Design the cover that closes a servo's gear room and carries the servo on its mounting plate. X is from the case's middle toward the output, Z from the base.

- Middle case: seam Z 25.7, outline 40.6 × 20, lip 0.85 in and 0.8 high. Four 2 mm thread-forming screws on 36.2 × 15.6 reach Z 33.1 at the output end and 32 at the other.
- Plate: top at Z 26.8, four holes 4.4 on 49.5 × 10, up to 42 N each.
- Bearing 10 × 3: X 10.3, from Z 34.3. Its 6 mm shaft passes out.
- Output gear: 18.2 across, up to Z 31.5. Its 1.5 stop pin, radius 6.6, reaches Z 33.9, points to +X at mid-travel and must stop 95 degrees each way at 160 N.
- Wheels, 14.9 across: X -1.1, Z 32 to 34, and X -10.1, Z 26.6 to 31.5.
- Pins, 1.5: X -1.1 to Z 36.2, and X -10.1 to Z 35.9. Gear hubs may rise to Z 33.75 and 34.3 respectively.
- Label: 10.8 × 15.8 × 0.2.

Dusty outdoor use; 500,000 a year.

Glass-filled nylon, injection moulded, gives ears, bearing seat, pin sockets and screw threads in one piece. General walls are 1.2. The output gear nearly fills the width, so the room is relieved to 18.6 round it, which leaves about 0.7 of wall there.

A moulded bore is not accurate enough to grip a bearing ring. The seat therefore clears the ring by 0.1, and eight small ribs hold it with 0.09 of interference. The bearing rises through the roof, so a stepped boss up to Z 38.7 covers it.

Two posts 2.6 thick meet the stop pin. They run from the bearing's boss into the side walls, because a free-standing post would see 160 × 2.35 / 3.9 = 96 MPa at its root, close to what damp nylon stands.

The pin sockets slip on with 0.02 of play. The far one is 0.1 longer along X, so the cover finds both pins. A 4 mm pip thickens the roof above the centre pin to about 0.55. The ears are 2.4 thick with a rib on top, and their holes open to the end as slots.

The part in CadQuery (millimetres):

```python
"""Top cover."""

import math
import cadquery as cq

LENGTH, WIDTH, CORNER = 40.6, 20, 0.8  # at the seam
DRAFT = 0.5
EDGE, SEAM_BREAK = 0.5, 0.15  # radius on the shoulder; chamfer along the seam
WALL = 1.2
HIGH_SEAM = 25.7
SHOULDER = 34.8
ROOT_RADIUS = 0.35  # where walls meet the ceiling
LEAD_IN = 0.3  # chamfer of the bearing seat, pin sockets and pilot holes
EAR_Z, EAR_THICK, EAR_SPAN, EAR_WIDTH, EAR_CORNER = 26.8, 2.4, 54.6, 18.6, 1.5
EAR_PITCH, EAR_HOLE, EAR_SLOT = (49.5, 10), 4.4, 2.7  # standard servo mounting pattern
EAR_LOBE, EAR_POCKET, EAR_RIM = 8, 0.9, 1  # pocket under each ear
RIB_THICK, RIB_HIGH = 1, 1.5
PLATFORM_Z, PLATFORM_WIDTH, PLATFORM_ROUND, PLATFORM_BLEND, PLATFORM_EDGE = 36.5, 18.2, 19.7, 5, 0.25
PAD_Z, PAD_FROM, PAD_TO = 36.9, -14.4, -1.6
PIP_D = 4  # over the centre pin
HUMP_Z, HUMP_D = 36.2, 13.2
BOSS_RINGS = ((13.4, 37.8), (11, 38.7))  # diameter, top
SHAFT_HOLE = 6.4
LABEL, LABEL_THICK, LABEL_CORNER, LABEL_PLAY = (10.8, 15.8), 0.2, 0.5, 0.2
LABEL_X = (PAD_FROM + PAD_TO) / 2
SKIRT = 0.8
OUTPUT_ROOM = 18.6  # walls relieved round the output gear
LIP_HIGH = 0.8
DECK_Z = 24.8
SOCKET_D, THRUST_PAD = 3.6, 0.15  # bosses of the gear pins
SCREW_PITCH = (36.2, 15.6)
SCREW_HOLE = 2.1
SCREW_PILOT, PILOT_POST_D, PILOT_Z = 1.65, 4, 33.7  # in the top cover
PINION_2_TEETH, WHEEL_3_TEETH, WHEEL_3_MODULE = 12, 48, 0.3
PINION_3_TEETH, OUTPUT_TEETH, OUTPUT_MODULE = 13, 44, 0.4
OUTPUT_X = 10.3
CENTRE_X = OUTPUT_X - OUTPUT_MODULE * (OUTPUT_TEETH + PINION_3_TEETH) / 2
FAR_X = CENTRE_X - WHEEL_3_MODULE * (WHEEL_3_TEETH + PINION_2_TEETH) / 2
END_PLAY, END_FLOAT = 0.05, 0.15  # grease film at each thrust face, and the whole float on each axis
PASSING = 0.25  # left between gears that overlap in plan when they have floated toward each other
PIN_D, CENTRE_PIN, FAR_PIN = 1.5, 13.8, 7.8  # DIN 5402 needle rollers
CENTRE_PIN_Z, FAR_PIN_Z = 22.4, 28.1  # floors of their sockets in the deck
PIN_SLIP = 0.02
PIN_ROOM = 0.15
FAR_SOCKET_SLOT = 0.1  # the cover's far socket is this much longer along X, so that it finds both pins
HUB_HIGH = 0.2
WHEEL_1_WIDE = 1
WHEEL_2_WIDE = 1.2
WHEEL_3_WIDE = 2
DISH_DEEP = 0.5
OUTPUT_WIDE = 3.3
GEAR_1_Z = DECK_Z + THRUST_PAD + END_PLAY + HUB_HIGH
GEAR_2_Z = GEAR_1_Z + WHEEL_1_WIDE + END_FLOAT + PASSING
PINION_1_TOP = GEAR_2_Z + WHEEL_2_WIDE
OUTPUT_Z = PINION_1_TOP + END_FLOAT + PASSING
WHEEL_3_Z = OUTPUT_Z + OUTPUT_WIDE + END_FLOAT + PASSING + 2 * END_PLAY
PINION_2_TOP = WHEEL_3_Z + WHEEL_3_WIDE
UPPER_BEARING_Z = PINION_2_TOP + END_PLAY + PASSING
WHEEL_3_HUB = WHEEL_3_WIDE - DISH_DEEP
TIP_Z = 42.9
BEARING_OUTSIDE, BEARING_WIDE = 10, 3
COVER_SEAT_PLAY, CRUSH_RIBS, CRUSH_GRIP, CRUSH_ROUND = 0.1, 8, 0.09, 0.4  # the moulded seat clears the ring and its ribs grip it
RELIEF_STEP, RELIEF_DEEP = 0.5, 0.25  # a seat's shoulder bears on the outer ring only
STOP_ANGLE = 95
STOP_POST_THICK, STOP_POST_FROM, STOP_POST_TO = 2.6, 5.5, 9  # from the bearing's boss into the side wall
LIP_Z = HIGH_SEAM + LIP_HIGH


def level(z, x=0, y=0):
    return cq.Workplane("XY", origin=(x, y, z))


def cylinder(x, diameter, start, end):
    return level(start, x).circle(diameter / 2).extrude(end - start)


def cone(x, z, bottom_r, top_r, height):
    return cq.Solid.makeCone(bottom_r, top_r, height, cq.Vector(x, 0, z), cq.Vector(0, 0, 1))


def rounded(length, width, radius):
    return cq.Sketch().rect(length, width).vertices().fillet(radius).reset()


def case_outline(inset=0):
    return rounded(LENGTH - 2 * inset, WIDTH - 2 * inset, max(CORNER - inset, 0.3))


def gear_room(wall, post, start, end):
    """The inside of the case, less the four screw posts, each filled out into its corner."""
    room = level(start).rect(LENGTH - 2 * wall, WIDTH - 2 * wall).extrude(end - start, taper=DRAFT)
    for x in (-1, 1):
        for y in (-1, 1):
            room = room.cut(
                level(start, x * (SCREW_PITCH[0] + post) / 2, y * (SCREW_PITCH[1] + post) / 2)
                .placeSketch(rounded(2 * post, 2 * post, post / 2))
                .extrude(end - start, taper=-DRAFT)
            )
    return room.faces(">Z").edges().fillet(ROOT_RADIUS)


def platform(start, end, inset=0):
    body = (
        level(start, PAD_FROM + inset)
        .box(OUTPUT_X - PAD_FROM - inset, PLATFORM_WIDTH - 2 * inset, end - start, centered=(False, True, False))
        .union(cylinder(OUTPUT_X, PLATFORM_ROUND - 2 * inset, start, end))
    )
    if not inset:
        corners = cq.selectors.BoxSelector((0, -WIDTH, start), (OUTPUT_X - 1, WIDTH, end))
        body = body.edges("|Z").edges(corners).fillet(PLATFORM_BLEND)
    return body


ceiling = PLATFORM_Z - WALL

# Body, parted at the ears' underside
cover = (
    level(EAR_Z)
    .placeSketch(case_outline())
    .extrude(SHOULDER - EAR_Z, taper=DRAFT)
    .faces(">Z")
    .edges()
    .fillet(EDGE)
    .union(level(HIGH_SEAM).placeSketch(case_outline()).extrude(EAR_Z - HIGH_SEAM))
    .faces("<Z")
    .edges()
    .chamfer(SEAM_BREAK)
)

# Hump over the far pin, platform, label pad with its pip, and stepped shaft boss
cover = cover.union(cylinder(FAR_X, HUMP_D, SHOULDER, HUMP_Z)).faces(">Z").edges().fillet(PLATFORM_EDGE)
cover = cover.union(platform(SHOULDER - 2 * EDGE, PLATFORM_Z)).faces(">Z").edges().fillet(PLATFORM_EDGE)
pad = (
    level(SHOULDER, LABEL_X)
    .rect(PAD_TO - PAD_FROM, PLATFORM_WIDTH)
    .extrude(PAD_Z - SHOULDER)
    .union(cylinder(CENTRE_X, PIP_D, SHOULDER, PAD_Z))
)
cover = cover.union(pad).faces(">Z").edges().fillet(PLATFORM_EDGE)
cover = cover.cut(
    level(PAD_Z, LABEL_X)
    .placeSketch(rounded(LABEL[0] + LABEL_PLAY, LABEL[1] + LABEL_PLAY, LABEL_CORNER))
    .extrude(-LABEL_THICK)
)
for diameter, top in BOSS_RINGS:
    cover = cover.union(cylinder(OUTPUT_X, diameter, PLATFORM_Z, top)).faces(">Z").edges().fillet(PLATFORM_EDGE)

# Ears with keyhole slots, a rib above and a pocket below
ears = (
    level(EAR_Z)
    .placeSketch(rounded(EAR_SPAN, EAR_WIDTH, EAR_CORNER))
    .extrude(EAR_THICK)
    .cut(level(EAR_Z).rarray(*EAR_PITCH, 2, 2).circle(EAR_HOLE / 2).extrude(EAR_THICK))
    .cut(
        level(EAR_Z)
        .rarray(EAR_SPAN, EAR_PITCH[1], 2, 2)
        .rect(EAR_SPAN - EAR_PITCH[0], EAR_SLOT)
        .extrude(EAR_THICK)
    )
)
ear_top, root_x = EAR_Z + EAR_THICK, LENGTH / 2 - EDGE
rib = (
    cq.Workplane("XZ")
    .polyline([(root_x, ear_top), (EAR_SPAN / 2, ear_top), (root_x, ear_top + RIB_HIGH)])
    .close()
    .extrude(RIB_THICK / 2, both=True)
)
pockets = (
    level(EAR_Z)
    .rect(EAR_SPAN - 2 * EAR_RIM, EAR_LOBE - EAR_RIM)
    .extrude(EAR_POCKET)
    .cut(level(EAR_Z).rect(LENGTH, WIDTH).extrude(EAR_POCKET))
    .cut(
        level(EAR_Z)
        .rarray(EAR_SPAN, EAR_PITCH[1], 2, 2)
        .slot2D(EAR_SPAN - EAR_PITCH[0] + EAR_LOBE, EAR_LOBE)
        .extrude(EAR_POCKET)
    )
)
cover = cover.union(ears).union(rib).union(rib.mirror("YZ")).cut(pockets)

# Gear room: rebate, main hollow, relief for the output gear, stepped ceiling
cover = (
    cover.cut(level(HIGH_SEAM).placeSketch(case_outline(SKIRT)).extrude(LIP_HIGH))
    .cut(gear_room(WALL, PILOT_POST_D, LIP_Z, SHOULDER - WALL))
    .cut(level(HIGH_SEAM, OUTPUT_X).circle(OUTPUT_ROOM / 2).extrude(WHEEL_3_Z - HIGH_SEAM, taper=DRAFT))
    .cut(platform(WHEEL_3_Z, ceiling, WALL))
    .cut(cylinder(FAR_X, HUMP_D - 2 * WALL, SHOULDER - WALL, HUMP_Z - WALL))
)

# Two posts for the stop pin
stop_angle = math.radians(STOP_ANGLE)
near_side, far_side = PIN_D / 2, PIN_D / 2 + STOP_POST_THICK
near_end, far_end = (
    (STOP_POST_TO - side * math.cos(stop_angle)) / math.sin(stop_angle) for side in (near_side, far_side)
)
post_high = ceiling - WHEEL_3_Z
post = (
    level(ceiling, OUTPUT_X)
    .transformed(rotate=(0, 0, STOP_ANGLE))
    .polyline([(0, near_side), (near_end, near_side), (far_end, far_side), (0, far_side)])
    .close()
    .extrude(-post_high, taper=DRAFT)
    .cut(
        cone(
            OUTPUT_X,
            WHEEL_3_Z,
            STOP_POST_FROM + post_high * math.tan(math.radians(DRAFT)),
            STOP_POST_FROM,
            post_high,
        )
    )
)
cover = cover.union(post).union(post.mirror("XZ"))

# Bearing seat
seat_r = BEARING_OUTSIDE / 2
seat = (
    level(UPPER_BEARING_Z, OUTPUT_X)
    .circle(seat_r + COVER_SEAT_PLAY / 2)
    .extrude(BEARING_WIDE)
    .cut(
        level(UPPER_BEARING_Z, OUTPUT_X)
        .polarArray(seat_r - CRUSH_GRIP / 2 + CRUSH_ROUND, 0, 360, CRUSH_RIBS)
        .circle(CRUSH_ROUND)
        .extrude(BEARING_WIDE)
    )
)
cover = (
    cover.union(cylinder(OUTPUT_X, 2 * (seat_r + WALL), UPPER_BEARING_Z, ceiling))
    .cut(cone(OUTPUT_X, UPPER_BEARING_Z, seat_r + LEAD_IN, seat_r - LEAD_IN, 2 * LEAD_IN))
    .cut(
        cylinder(
            OUTPUT_X, 2 * (seat_r - RELIEF_STEP), UPPER_BEARING_Z, UPPER_BEARING_Z + BEARING_WIDE + RELIEF_DEEP
        )
    )
    .cut(cylinder(OUTPUT_X, SHAFT_HOLE, UPPER_BEARING_Z, TIP_Z))
    .cut(seat)
)

# Pin sockets, which slip over the pins' tips; their bosses take the gears' end thrust
socket_r = (PIN_D + PIN_SLIP) / 2
for x, mouth, pin_top, slot in (
    (CENTRE_X, WHEEL_3_Z + WHEEL_3_HUB + HUB_HIGH + END_FLOAT - 2 * END_PLAY, CENTRE_PIN_Z + CENTRE_PIN, 0),
    (FAR_X, PINION_2_TOP + HUB_HIGH + END_FLOAT - END_PLAY, FAR_PIN_Z + FAR_PIN, FAR_SOCKET_SLOT),
):
    if slot:
        socket = level(mouth, x).slot2D(slot + 2 * socket_r, 2 * socket_r)
    else:
        socket = level(mouth, x).circle(socket_r)
    cover = (
        cover.union(cylinder(x, SOCKET_D, mouth, ceiling))
        .cut(cone(x, mouth, socket_r + LEAD_IN, socket_r, LEAD_IN))
        .cut(socket.extrude(pin_top + PIN_ROOM - mouth))
    )

# Pilot holes for the case screws
pilot = (
    cq.Workplane("XZ")
    .polyline(
        [
            (0, LIP_Z),
            (SCREW_HOLE / 2, LIP_Z),
            (SCREW_PILOT / 2, LIP_Z + LEAD_IN),
            (SCREW_PILOT / 2, PILOT_Z),
            (0, PILOT_Z),
        ]
    )
    .close()
    .revolve(360, (0, 0, 0), (0, 1, 0))
)
for x in (-SCREW_PITCH[0] / 2, SCREW_PITCH[0] / 2):
    for y in (-SCREW_PITCH[1] / 2, SCREW_PITCH[1] / 2):
        cover = cover.cut(pilot.translate((x, y, 0)))

result = cover
```
